This part joins a drone's Ø25 carbon leg tube to its hinge and is swung 75°, from leg down to leg level outboard, by a nut on a screw; 200 a year are needed, for outdoor use. From the hinge axis with the leg down, x outboard and z up, a Ø10 pin runs between plates 28 mm apart, the tube leans 15° outboard with its axis 7 mm inboard of the pin, a fixed stop face lies at z = 1 inboard of x = −22, and the bronze nut travels along z = 15 from x = −11.3 to 18.5, with a Ø14 body 10.6 mm wide and, on both sides, Ø9.95 pins with level flats 7.95 mm apart, which slide in level grooves in the plates. The ground, 129 mm outboard and 522 mm below, pushes with 622 N up and 155 N outward, or 497 N up and 249 N inward, and the screw must carry neither.

Two faces keep the ground loads off the screw. When the leg is down, a heel meets the stop and takes inward loads. The nut then runs on from the fork over a lock face parallel to its travel, 0.25 mm below its flats. Outward loads, 161 N·m, press there with 4.3 kN a cheek: 93 MPa on 5.6 × 8.3 mm, since the knee's radius takes the rest of the flat. That is a mean: the leg first turns 0.7° through the play, so the flats' outer edge is pressed hardest.

The cheeks leave an 11 mm gap for the nut's body. Their slots are 10.3 mm wide for its pins, and the inboard prong is the longer, since it lifts the leg. Bores of Ø12 take bronze bushes for the hinge pin.

Below, a split collar grips 32 mm of tube with two M4 screws. Its wall is only 2 mm and about 148 N·m enters through it, so I use 7075-T6.

Collar, cheeks and gap are milled from one block in four set-ups. A 40 µm hard anodised layer takes the nut's sliding.

The part in build123d (millimetres):

```python
"""Knuckle, from the hinge axis with z up the leg, which leans 15° from upright when down."""

import math
from build123d import *

LEG_SPLAY = 15
SCREW_Z = 15
FORK_DOWN = 38
LOCK_PLAY = 0.25
MOUNT_W = 28
MOUNT_BOTTOM = 1
PIN_BUSH_D = 12
TRUNNION_PIN_D = 9.95
TRUNNION_FLATS = 7.95
FORK_SLOT = TRUNNION_PIN_D + 0.35
FORK_W, FORK_GAP, FORK_FLOOR, FORK_TIP, FORK_PRONG = MOUNT_W - 0.4, 11, -19, 21, 3.5
LOCK_FACE, LOCK_END, LOCK_LUG, HEEL = SCREW_Z - TRUNNION_FLATS / 2 - LOCK_PLAY, 23, 7, (-25.5, -14)
LEG_OFFSET, CLAMP_D, CLAMP_TOP, CLAMP_END, LEG_TOP = -7, 29, -21, -57, -25
EAR_W, EAR_REACH, EAR_SCREW_Y, EAR_SCREWS, SLIT_W, SLIT_END = 13, 24.5, -20.3, (-34, -50), 2.5, -27
LEG_D = 25
CLEAR = {3: 3.4, 4: 4.5, 5: 5.5}
LEAD_IN = 0.5
ALONG = Rot(0, 90, 0)  # lays a round piece's z along x
ACROSS = [Rot(90, 0, 0), Rot(-90, 0, 0)]  # lay it toward either end of y
FLIP = Rot(180, 0, 0)
BOTTOM = (Align.CENTER, Align.CENTER, Align.MIN)


def turned(*points):
    """A round solid about z through (radius, z) points."""
    with BuildPart() as part:
        with BuildSketch(Plane.XZ):
            with BuildLine():
                Polyline(*points, close=True)
            make_face()
        revolve(axis=Axis.Z)
    return part.part


def lead_in(d):
    """The chamfer at the mouth of a bore that goes from z = 0 down."""
    return turned((0, 0), (d / 2 + LEAD_IN, 0), (d / 2 - LEAD_IN, -2 * LEAD_IN), (0, -2 * LEAD_IN))


def nearest(sketch, points):
    return [sketch.vertices().sort_by_distance((x, y, 0))[0] for x, y in points]


def fork_plan():
    """The knuckle's cheek, seen along the pivot with y up the leg. The heel under the fixed stop takes inward loads; the lock face under the nut's pins
    lies along the screw, so outward loads go into the side plates and put no thrust on it."""
    def level(x, z):
        return Vector(x, z).rotate(Axis.Z, -LEG_SPLAY)

    def slanted(across, along):
        return Vector(across, along).rotate(Axis.Z, -FORK_DOWN - LEG_SPLAY)

    left, right, wall = LEG_OFFSET - CLAMP_D / 2, LEG_OFFSET + CLAMP_D / 2, FORK_SLOT / 2
    knee = level((wall + LOCK_FACE * math.sin(math.radians(FORK_DOWN))) / math.cos(math.radians(FORK_DOWN)), LOCK_FACE)
    neck, lug = Vector(right, -PIN_BUSH_D), [level(LOCK_END, LOCK_FACE - LOCK_LUG), level(LOCK_END, LOCK_FACE)]
    tip, heel = [slanted(-wall, FORK_TIP), slanted(-wall - FORK_PRONG, FORK_TIP)], [level(x, MOUNT_BOTTOM) for x in HEEL[::-1]]
    with BuildSketch() as plan:
        with BuildLine():
            Polyline(slanted(-wall, SCREW_Z - 0.5), *tip, *heel, (left, CLAMP_TOP), (right, CLAMP_TOP), neck, *lug, knee, slanted(wall, SCREW_Z - 0.5))
            ThreePointArc(slanted(wall, SCREW_Z - 0.5), slanted(0, SCREW_Z - 0.5 - wall), slanted(-wall, SCREW_Z - 0.5))
        make_face()
        for points, r in (([neck, heel[0], lug[0]], 5.5), ([knee], 2), (tip, 1.5), ([lug[1], heel[1]], 0.5)):
            fillet(nearest(plan, [(p.X, p.Y) for p in points]), r)
    return plan.sketch


def collar_plan():
    """The knuckle's clamp collar and its ear, seen along the leg."""
    with BuildSketch() as plan:
        Circle(CLAMP_D / 2)
        Rectangle(EAR_W, EAR_REACH, align=(Align.CENTER, Align.MAX))
        fillet([v for v in plan.vertices() if -EAR_REACH + 1 < v.Y < -1], 5.5)
    return plan.sketch


with BuildPart() as part:
    with BuildSketch(Plane.XZ):
        add(fork_plan())
        Circle(PIN_BUSH_D / 2, mode=Mode.SUBTRACT)
    extrude(amount=FORK_W / 2, both=True)
    with Locations((0, 0, FORK_FLOOR)):
        Box(80, FORK_GAP, 60, align=BOTTOM, mode=Mode.SUBTRACT)
    with BuildSketch(Plane((LEG_OFFSET, 0, CLAMP_END))):
        add(collar_plan())
    extrude(amount=CLAMP_TOP - CLAMP_END)
    with Locations((LEG_OFFSET, 0, CLAMP_END)):
        Cylinder(LEG_D / 2 + 0.025, LEG_TOP - CLAMP_END, align=BOTTOM, mode=Mode.SUBTRACT)
    with Locations(Pos(LEG_OFFSET, 0, CLAMP_END) * FLIP):
        add(lead_in(LEG_D), mode=Mode.SUBTRACT)
    with Locations(*[end * Pos(0, 0, FORK_W / 2) for end in ACROSS]):
        add(lead_in(PIN_BUSH_D), mode=Mode.SUBTRACT)
    with BuildSketch(Plane.XZ):
        with Locations((LEG_OFFSET, CLAMP_END)):
            SlotCenterToCenter(2 * (SLIT_END - CLAMP_END), SLIT_W, rotation=90)
    extrude(amount=EAR_REACH, mode=Mode.SUBTRACT)
    with Locations(*[Pos(LEG_OFFSET, EAR_SCREW_Y, z) * ALONG for z in EAR_SCREWS]):
        Cylinder(2, CLAMP_D, mode=Mode.SUBTRACT)
        Cylinder(CLEAR[4] / 2, CLAMP_D, align=BOTTOM, mode=Mode.SUBTRACT)

result = part.part
```
